This shaft carries one driven wheel of a small tracked loader and turns it from a gearmotor. Distances are in mm from the machine's middle, along the axle.

- Motor: face at 14, with a 0.7 high boss. Its 3 mm shaft ends at 24 and has a flat 1 from the axis, which starts at 15.
- Body: plain bore of 8.3 diameter, from 18.5 to 31.8. The shaft goes in from outside.
- Inside the body, a C-clip 1.4 thick for a 6.4 root keeps the shaft from sliding out. It bears on the bore's end at 18.5 with 0.2 of end play.
- Wheel: D-shaped socket of 8.2 diameter, flat 3.1 from the axis, from 32 to 36.4. A 2.6 × 8 tapping screw holds the wheel through a web 2.2 thick.
- Torque: 0.07 N m rated, 0.11 at most, at 100 rpm.
- 100 a year, for dry rooms.

Bore and socket set an outside diameter of 8 mm, with 0.3 mm to run in the body and 0.2 to push into the wheel. I print the shaft solid in PLA, upright on its inner end, with fine layers; the shoulder that bears on the clip then comes out square.

The shaft runs from 15.1 to 36.4 mm. A D-shaped hole at the inner end takes the motor's shaft over 8.9 mm. It is drawn 0.08 mm oversize, since a printed hole closes by about that much. The outer end has the matching flat and a 2 mm pilot hole for the wheel's screw.

The clip's groove is 1.6 mm wide and 6.4 in diameter. Its outer side slopes at 45°, so it prints without support. This is the weakest section, a 6.4 mm ring round a 3.1 mm hole. At 0.11 N m the shear there is about 2.3 MPa, which is low even across the layers.

The part in FreeCAD (millimetres):

```python
"""Drive shaft: the plain shaft from make_idle_shaft, with a D-shaped hole for the motor's shaft."""

import FreeCAD as App
import Part
from FreeCAD import Vector

UP = Vector(0, 0, 1)
PUSH = 0.2  # push fit, across
SNUG = 0.08  # on a motor's D shaft; a printed hole closes by about this much
FLOAT = 0.2  # end play
LEAD_IN = 0.4
PILOT = 2.0
PILOT_DEPTH = 7
MOTOR_SHAFT, MOTOR_FLAT, MOTOR_SHAFT_L = 3, 1, 10  # the flat lies 1 from the axis
TRACK_Y = 38
WHEEL_W = 18
DISH = [(12.5, 0), (12.5, 1.4), (11.2, 1.4), (10.6, 5.4), (8, 5.4), (7, 6.4)]  # radius, depth
WHEEL_WEB, WHEEL_SINK = 2.2, 2
WHEEL_IN = TRACK_Y - WHEEL_W / 2
WHEEL_RECESS = 3
SOCKET_IN, SHAFT_END = WHEEL_IN + WHEEL_RECESS, WHEEL_IN + WHEEL_W - DISH[-1][1] - WHEEL_SINK - WHEEL_WEB
SHAFT_D, SHAFT_FLAT, SHAFT_HEAD = 8, 3, 1.7
BEARING_Y = 18.5
CLIP_T = 1.4
CLIP_GROOVE = 6.4


def block(x, y, z):
    """A box between two x, two y and two z."""
    return Part.makeBox(x[1] - x[0], y[1] - y[0], z[1] - z[0], Vector(x[0], y[0], z[0]))


def bore(point, way, d, depth):
    """A hole that opens toward way."""
    return Part.makeCylinder(d / 2, depth, point, -way)


def mouth(point, way, d):
    """The lead-in chamfer of a hole that opens toward way."""
    return Part.makeCone(d / 2 + LEAD_IN, d / 2 - LEAD_IN, 2 * LEAD_IN, point, -way)


def d_shape(d, flat, z, length):
    rod = Part.makeCylinder(d / 2, length, Vector(0, 0, z))
    return rod.cut(block((flat, flat + d), (-d, d), (z, z + length)))


SHAFT_IN = BEARING_Y - FLOAT - CLIP_T - PUSH / 2 - SHAFT_HEAD


def make_idle_shaft():
    """Goes in from outside, and turns in the body's long bore between its clip and its wheel. z is the distance from the machine's middle.."""
    r, root, neck, groove = SHAFT_D / 2, CLIP_GROOVE / 2, SHAFT_IN + SHAFT_HEAD, BEARING_Y - FLOAT + PUSH / 2
    points = [(0, SHAFT_IN), (r - LEAD_IN, SHAFT_IN), (r, SHAFT_IN + LEAD_IN), (r, neck), (root, neck), (root, groove), (r, groove + r - root),
              (r, SHAFT_END - LEAD_IN), (r - LEAD_IN, SHAFT_END), (0, SHAFT_END), (0, SHAFT_IN)]
    profile = Part.Face(Part.makePolygon([Vector(x, 0, z) for x, z in points]))
    shaft = profile.revolve(Vector(0, 0, 0), UP, 360)
    shaft = shaft.cut(block((SHAFT_FLAT, SHAFT_D), (-r, r), (SOCKET_IN, SHAFT_END)))
    return shaft.cut(bore(Vector(0, 0, SHAFT_END), UP, PILOT, PILOT_DEPTH))


part = make_idle_shaft()
part = part.cut(d_shape(MOTOR_SHAFT + SNUG, MOTOR_FLAT + SNUG / 2, SHAFT_IN, MOTOR_SHAFT_L - 0.5))
part = part.cut(mouth(Vector(0, 0, SHAFT_IN), -UP, MOTOR_SHAFT))

result = part.removeSplitter()
Part.show(result)
```
